- Lines the inside corner of a bent sheet bracket. Four such corners hold a 13.4 kg inspection crawler on top of its reel during transport.
- Datum: the bracket's inside corner, where its two upright faces meet at 90° with a 2 mm bend radius, and the panel it stands on.
- Bracket: 2 mm sheet, 67 mm high. The long face is usable to 42 mm from the corner, the short one to 16 mm.
- M3 × 6 screws come through the bracket at heights of 20 and 60 mm: 21 mm from the corner on the long face, 9 mm on the short one.
- Crawler: unpainted aluminium flanks, 5 mm from both faces. It is lowered in from above by hand and must not be scratched or jam.
- Load: jolts of about 200 N a pad.
- Left and right corners both occur. 1,200 a year.

The crawler stands 5 mm from the bracket, so a 4 mm pad leaves 1 mm of play on each face. That holds it without jamming. Acetal is hard enough for the jolts and slides on aluminium without scratching it.

The pad is an L, 40 mm along the long face, 16 mm along the short one and 54 mm high. It is milled from solid, and the plain shape needs no mould. A 2 mm chamfer on its outer edge clears the bracket's bend.

The inner faces are chamfered 3.5 mm at the top, to lead the crawler in. The bottom has the same chamfer, and the screw holes lie 20 mm above and below the middle. Turned over, the same piece therefore fits the opposite hand.

The four 4 mm holes take pressed-in M3 inserts. Sheet and pad add up to 6 mm, so an M3 × 6 screw ends flush at best: it may be 0.24 mm too long, and would then scratch the crawler. M3 × 5 screws must be fitted instead. They end 1 mm under the inner face and still have 3 mm of thread in the insert. The inserts must be 3 mm long, pressed in flush with the face on the bracket: 4 mm ones reach the inner face, where their metal ends could scratch the crawler too.

CAD program (CadQuery, mm):

```python
"""Cradle pad. Chamfered to lead the crawler in, at both ends, so that it serves left and right.

The bracket's inside corner is at x = 63, y = 2, and the panel it stands on at z = -40.
"""

import cadquery as cq

INSERT_HOLE = 4
SIDES = (1, -1)
PANEL_T = 2
PANEL_R = 2
TAB_L = 18
CRADLE_X = 65
PAD_SCREW_X, PAD_SCREW_Y, PAD_SCREW_ZS, PAD_T, PAD_LEAD_IN = 42, 11, (20, 60), 4, 3.5


def rounded(w, h, r):
    return cq.Sketch().rect(w, h).vertices().fillet(r)


x1, half = CRADLE_X - PANEL_T, (PAD_SCREW_ZS[1] - PAD_SCREW_ZS[0]) / 2
end = half + 7

pad = (
    cq.Workplane("XY", origin=(0, 0, -end))
    .polyline([
        (23, PANEL_T),
        (x1 - PANEL_R, PANEL_T),
        (x1, PANEL_T + PANEL_R),
        (x1, TAB_L),
        (x1 - PAD_T, TAB_L),
        (x1 - PAD_T, PANEL_T + PAD_T),
        (23, PANEL_T + PAD_T),
    ])
    .close()
    .extrude(2 * end)
)

room = (
    cq.Workplane("XY", origin=(x1 - PAD_T - 30, PANEL_T + PAD_T + 30, end - PAD_LEAD_IN))
    .placeSketch(
        rounded(60, 60, 0.5),
        rounded(60 + 2 * PAD_LEAD_IN, 60 + 2 * PAD_LEAD_IN, 0.5 + PAD_LEAD_IN).moved(cq.Location((0, 0, PAD_LEAD_IN))),
    )
    .loft(ruled=True)
)
pad = pad.cut(room).cut(room.mirror("XY"))

spots = [(0, k * half) for k in SIDES]
floor_holes = (
    cq.Workplane("XZ", origin=(PAD_SCREW_X, PANEL_T, 0))
    .pushPoints(spots)
    .circle(INSERT_HOLE / 2)
    .extrude(-PAD_T)
)
wall_holes = (
    cq.Workplane("YZ", origin=(x1, PAD_SCREW_Y, 0))
    .pushPoints(spots)
    .circle(INSERT_HOLE / 2)
    .extrude(-PAD_T)
)

result = pad.cut(floor_holes).cut(wall_holes)
```
